Two hydraulic cylinders push a forklift's scissor arms open, and each rod's eye, 30 mm wide on a 25 mm pin, is held between two of these parts on a 76.2 mm square steel beam that joins the arms. The pin's axis lies 56.9 mm from the beam's face. A 50 mm cylinder at 180 bar pushes with 35 kN, in a direction that turns from 24 degrees off the line to the beam to nearly square to it; 800 parts are needed a year.

Each part takes half of the cylinder's push, 17.7 kN. The worst moment comes at full reach, when the force is square to the lug and bends it at the beam: 17,700 x 56.9 / (15.88 x 54² / 6) = 130 MPa. A laser-cut plate of S355, 15.88 mm thick and 54 mm wide, carries that with ample reserve, and it welds straight to the beam.

The sides stay parallel down to the beam, so the root keeps the full width. The free end is rounded to 26 mm, which leaves 14.5 mm of steel beside the hole. Pressure under the pin is 17,700 / (25 x 15.88) = 45 MPa.

The hole is reamed to 25 mm only after welding, through both lugs of a pair, because the pin must pass through them in line.

CAD program (build123d, mm):

```python
"""Reach rod lug."""

from build123d import *

CUT = Mode.SUBTRACT
P16 = 15.88
ARM_BOX = 76.2
ARM_BEAM_S = 115
ROD_S = 210


def outline(*corners):
    """A face through corners (u, v), or (u, v, radius) where one is rounded."""
    face = Face(Wire.make_polygon([c[:2] for c in corners]))
    for c in corners:
        if len(c) > 2:
            face = face.fillet_2d(c[2], [face.vertices().sort_by_distance((*c[:2], 0))[0]])
    return face if face.normal_at().Z > 0 else -face


def mirrored(*half):
    """The corners of a right half, followed by those of the left."""
    return [*half, *((-c[0], *c[1:]) for c in reversed(half))]


high = ROD_S - ARM_BEAM_S - ARM_BOX / 2
with BuildPart() as plate:
    with BuildSketch(Plane.YZ):
        add(outline(*mirrored((27, -27, 26), (27, high))))
        Circle(12.5, mode=CUT)
    extrude(amount=P16 / 2, both=True)

result = plate.part
```
